- Job: hold the outer ring of a crossed roller bearing, 70 × 100 × 13 mm, in the aluminium housing of a robot wrist.
- The ring stands 0.04 mm proud of the housing's face, and must be gripped firmly, without play. It is about 5 mm thick radially; the inner ring turns.
- Round the seat, the housing's face lies in a recess 121 mm across.
- A gear turns above. Heights are from the housing's face: it is 79 mm across up to 5 mm, 100 mm up to 8.6 mm, and 116 mm beyond that.
- The bearing takes a tilting moment of about 55 N m from a 20 kg load.
- Oil bath. 1,500 needed a year.

There are only 5 mm between the housing's face and the gear, so the retainer is a flat ring 4 mm thick. It leaves 1 mm under the gear. Steel C45 stays stiff at that thickness; the ring is turned and blackened.

It is 120 mm outside, to drop into the 121 mm recess, and 92 mm inside. That covers 4 mm of the bearing's outer ring and keeps well away from the turning inner one. It has no spigot: the ring stands 0.04 mm proud, so a plain face pulled down by screws grips the bearing first.

Six M5 button-head screws sit on a 111 mm circle. Their heads are 9.5 mm across and 2.75 mm high. They pass beside the 100 mm part of the gear with 0.75 mm to spare, and end 1.9 mm below the 116 mm part.

CAD program (build123d, mm):

```python
"""J5 retainer."""

import math
from collections import namedtuple
from build123d import *

ORIGIN = (0, 0)


def polar(centre, radius, angle):
    return (centre[0] + radius * math.cos(math.radians(angle)), centre[1] + radius * math.sin(math.radians(angle)))


def ring(count, circle, centre=ORIGIN, start=0):
    return [polar(centre, circle / 2, start + 360 * k / count) for k in range(count)]


def rectangle(u0, u1, v0, v1, radius=0):
    return [(u0, v0, radius), (u1, v0, radius), (u1, v1, radius), (u0, v1, radius)]


LEAD_IN = 0.5
G18 = 9.73  # G1/8 pipe thread, ISO 228
PITCH = {3: 0.5, 4: 0.7, 5: 0.8, 6: 1, 8: 1.25, 10: 1.5, 12: 1.75, 16: 2, 58: 1, G18: 0.907}
CLEAR = {3: 3.4, 4: 4.5, 5: 5.5, 6: 6.6, 8: 9, 10: 11, 12: 13.5, 16: 18}  # ISO 273, medium
J5_RETAINER = 4
J5_RETAINER_SCREWS = ring(6, 111, start=30)
WAY = {"X": Vector(1, 0, 0), "Y": Vector(0, 1, 0), "Z": Vector(0, 0, 1)}
CUT = Mode.SUBTRACT


def spot(axis, level, point=ORIGIN):
    place = list(point[:2])
    place.insert("XYZ".index(axis), level)
    return Vector(*place)


def across(axis, level):
    return {"X": Plane.YZ.offset(level), "Y": Plane.XZ.offset(-level), "Z": Plane.XY.offset(level)}[axis]


def on(axis, level, point=ORIGIN, way=1, turn=0):
    """The place of a piece whose own z lies along an axis of its link."""
    return Location(Plane(spot(axis, level, point), x_dir=WAY["Y" if axis == "X" else "X"], z_dir=WAY[axis] * way)) * Rot(0, 0, turn)


def outline(corners):
    """A sketch through corners (u, v) or (u, v, radius)."""
    if sum(a[0] * b[1] - a[1] * b[0] for a, b in zip(corners, [*corners[1:], corners[0]])) < 0:
        corners = corners[::-1]
    ends = []
    for k, corner in enumerate(corners):
        here = Vector(*corner[:2])
        back, ahead = ((Vector(*corners[i % len(corners)][:2]) - here).normalized() for i in (k - 1, k + 1))
        radius, half = corner[2] if len(corner) > 2 else 0, math.radians(back.get_angle(ahead)) / 2
        crown = here + (back + ahead).normalized() * (radius / math.sin(half) - radius) if radius else None
        ends.append((here + back * (radius / math.tan(half)), crown, here + ahead * (radius / math.tan(half))))
    with BuildSketch(mode=Mode.PRIVATE) as sketch:
        with BuildLine():
            for k, (start, crown, end) in enumerate(ends):
                if (start - ends[k - 1][2]).length > 1e-6:
                    Line(ends[k - 1][2], start)
                if crown is not None:
                    ThreePointArc(start, crown, end)
        make_face()
    return sketch.sketch


def inset(corners, amount):
    """The same counter-clockwise outline, that much further in."""
    moved = []
    for k, corner in enumerate(corners):
        here = Vector(*corner[:2])
        a = WAY["Z"].cross((here - Vector(*corners[k - 1][:2])).normalized())
        b = WAY["Z"].cross((Vector(*corners[(k + 1) % len(corners)][:2]) - here).normalized())
        there = here + (a + b) * (amount / (1 + a.dot(b)))
        radius = corner[2] if len(corner) > 2 else 0
        moved.append((there.X, there.Y, radius and max(radius - math.copysign(1, a.cross(b).Z) * amount, 2)))
    return moved


def prism(axis, start, end, corners, mode=Mode.ADD, draft=0, edge=0):
    """An outline extruded from start to end; it narrows toward the end by the draft, and edge rounds that end."""
    with BuildPart(mode=Mode.PRIVATE) as feature:
        if draft:
            narrow = inset(corners, abs(end - start) * math.tan(math.radians(draft)))
            loft([across(axis, start) * outline(corners), across(axis, end) * outline(narrow)], ruled=True)
        else:
            extrude(across(axis, start) * outline(corners), amount=end - start, dir=WAY[axis])
        if edge:
            fillet(feature.faces().sort_by(Axis((0, 0, 0), WAY[axis] * (end - start)))[-1].edges(), edge)
    add(feature.part, mode=mode)


Cut = namedtuple("Cut", "kind axis top floor points d")


def hole(axis, top, floor, points, d):
    return Cut("hole", axis, top, floor, points, d)


def flat_drill(cut):
    return round(cut.d) - 0.5


def pilot_drill(cut):
    """Diameter and full-size depth of the drilling under a hole, a reamed hole or a thread."""
    depth = abs(cut.top - cut.floor)
    if cut.kind == "tapped":
        return round(cut.d - PITCH[cut.d] + 0.01, 1), depth + 3 * PITCH[cut.d]
    return (cut.d - (0.2 if cut.d < 13 else 0.5), depth + 1) if cut.kind == "reamed" else (cut.d, depth + 0.5)


DRILL_POINT = math.tan(math.radians(20)) / 2  # length of a 140 degree point, in diameters


def machine(cuts):
    for cut in cuts:
        if cut.kind == "pocket":
            prism(cut.axis, cut.top, cut.floor, cut.points, CUT)
            continue
        radius, depth = cut.d / 2, abs(cut.top - cut.floor)
        line = [(radius + LEAD_IN, 0), (radius, LEAD_IN)] if cut.kind in ("seat", "reamed") else [(radius, 0)]
        if cut.kind == "round hub":  # a face, all round a hub
            line = rectangle(radius, 4 * radius, 0, depth)
        elif cut.kind == "cup seat":
            line += [(radius, depth - LEAD_IN), (flat_drill(cut) / 2, depth - LEAD_IN), (flat_drill(cut) / 2, depth), (0, depth), (0, 0)]
        elif cut.kind in ("bore", "seat"):
            line += [(radius, depth), (0, depth), (0, 0)]
        else:
            drill, deep = pilot_drill(cut)
            line += [(radius, depth), (drill / 2, depth)] * (cut.kind != "hole") + [(drill / 2, deep), (0, deep + drill * DRILL_POINT), (0, 0)]
        with BuildPart(mode=Mode.PRIVATE) as tool:
            revolve(Plane.XZ * outline(line), Axis.Z)
        add([on(cut.axis, cut.top, point, math.copysign(1, cut.floor - cut.top)) * tool.part for point in cut.points], mode=CUT)


J5_RETAINER_HOLES = [hole("Z", J5_RETAINER, 0, J5_RETAINER_SCREWS, CLEAR[5])]

with BuildPart() as retainer:
    with BuildSketch():
        Circle(60)
        Circle(46, mode=CUT)
    extrude(amount=J5_RETAINER)
    machine(J5_RETAINER_HOLES)

result = retainer.part
```
